A dressing table's case has an upright divider, 15 mm thick, whose raw front edge lies 4 mm behind the case's front. We need 300 strips a year to cover it, reaching between the top's and bottom's inner faces, 247 mm apart. A flap closes 1.5 mm from one face of the divider and drawer fronts 1.5 mm from the other, all flush with the case's front, so the strip may not stand out sideways or forward. Hands and bottles knock against it daily, and it is seen next to solid teak.

Veneer on this edge would soon chip where bottles pass, so the strip is solid teak, 4 mm thick, which brings it flush with the front. It is as wide as the divider, 15 mm, and leaves both 1.5 mm gaps as they are.

The two long front arrises are rounded to 1.5 mm. That takes away the corner that a bottle would splinter and leaves 12 mm of flat face between. The back arrises stay sharp, so that the glue line closes tight against the plywood.

Its ends are cut square, and butt against the teak lippings on the front edges of top and bottom. Those are flat for the rear 2.5 mm and then fall away, as their arrises are rounded to 1.5 mm too. This leaves a small notch at each end, where the strip's sharp end arris is eased with sandpaper after gluing. The strip is sawn from a long moulded length with the grain running upright, and glued on.

CAD program (FreeCAD, mm):

```python
"""Divider lipping, lying with its length along X and its front face up at z = 0."""

import FreeCAD as App
import Part
from FreeCAD import Vector

CASE_H = 277
PANEL = 15
LIP, LIP_R = 4, 1.5
INNER_H = CASE_H - 2 * PANEL
length = INNER_H

lipping = Part.makeBox(length, PANEL, LIP, Vector(-length / 2, -PANEL / 2, -LIP))

# the two long edges of the front face
front_edges = [
    e
    for e in lipping.Edges
    if abs(e.Length - length) < 1e-6 and all(abs(v.Z) < 1e-6 for v in e.Vertexes)
]
result = lipping.makeFillet(LIP_R, front_edges)
Part.show(result)
```
